- A guide roller runs against a steel tube whose size varies from one length to the next. This part bears one end of the roller's bolt and lets a fitter set the roller by at least 0.8 mm toward or from the tube.
- It sits in a 14 mm hole through a 4 mm steel wall, entered from outside. Datum: the hole's axis.
- An M10 bolt passes through; its head or nut presses from outside and must lock the setting.
- The roller pushes each end away from the tube with up to 410 N.
- Set with an ordinary spanner while the bolt is loose.
- 1,600 a year.

Turning an off-centre hole moves the bolt without slots or shims. With the hole 1 mm off the axis, half a turn shifts the roller from 1 mm one way to 1 mm the other.

The bush is turned on the end of 17 mm hexagon bar, so the spanner flats come with the stock. The 10.1 hole is then drilled in a jig. Free-cutting steel suits 1,600 such pieces a year; they're zinc plated.

The round part is 13.95 in diameter and 3.5 long. That is shorter than the 4 mm wall, so the bolt clamps the hexagon on the wall and friction holds the setting. The thinnest side is 6.98 − 1 − 5.05 = 0.9 mm, backed by the hole. The pressure on the hole is only 410 / (14 × 3.2) = 9 MPa. The head is 4 thick.

The part in FreeCAD (millimetres):

```python
"""Eccentric bush. One bears each end of a roller's bolt. Turned alike, the two move the roller up to 1 toward or from the tube; the bolt then locks them."""

import math

import FreeCAD as App
import Part
from FreeCAD import Vector

ECCENTRIC = 1
ECCENTRIC_D = 13.95
ECCENTRIC_L = 3.5
ECCENTRIC_EDGE = 0.3
ECCENTRIC_BORE = 10.1
ECCENTRIC_FLATS = 17
ECCENTRIC_HEAD = 4
THROUGH = 3000


def hexagon(flats, start, end):
    corner = flats / 2 / math.cos(math.radians(30))
    points = [
        Vector(corner * math.cos(math.radians(60 * i)), corner * math.sin(math.radians(60 * i)), start)
        for i in range(6)
    ]
    face = Part.Face(Part.makePolygon(points + points[:1]))
    return face.extrude(Vector(0, 0, end - start))


r = ECCENTRIC_D / 2
edge = Part.makeCone(r - ECCENTRIC_EDGE, r, ECCENTRIC_EDGE, Vector(0, 0, -ECCENTRIC_L))
body = Part.makeCylinder(r, ECCENTRIC_L - ECCENTRIC_EDGE, Vector(0, 0, ECCENTRIC_EDGE - ECCENTRIC_L))
head = hexagon(ECCENTRIC_FLATS, 0, ECCENTRIC_HEAD)
bore = Part.makeCylinder(ECCENTRIC_BORE / 2, 2 * THROUGH, Vector(ECCENTRIC, 0, -THROUGH))
bush = edge.fuse(body).fuse(head).removeSplitter().cut(bore)

result = bush
Part.show(result)
```
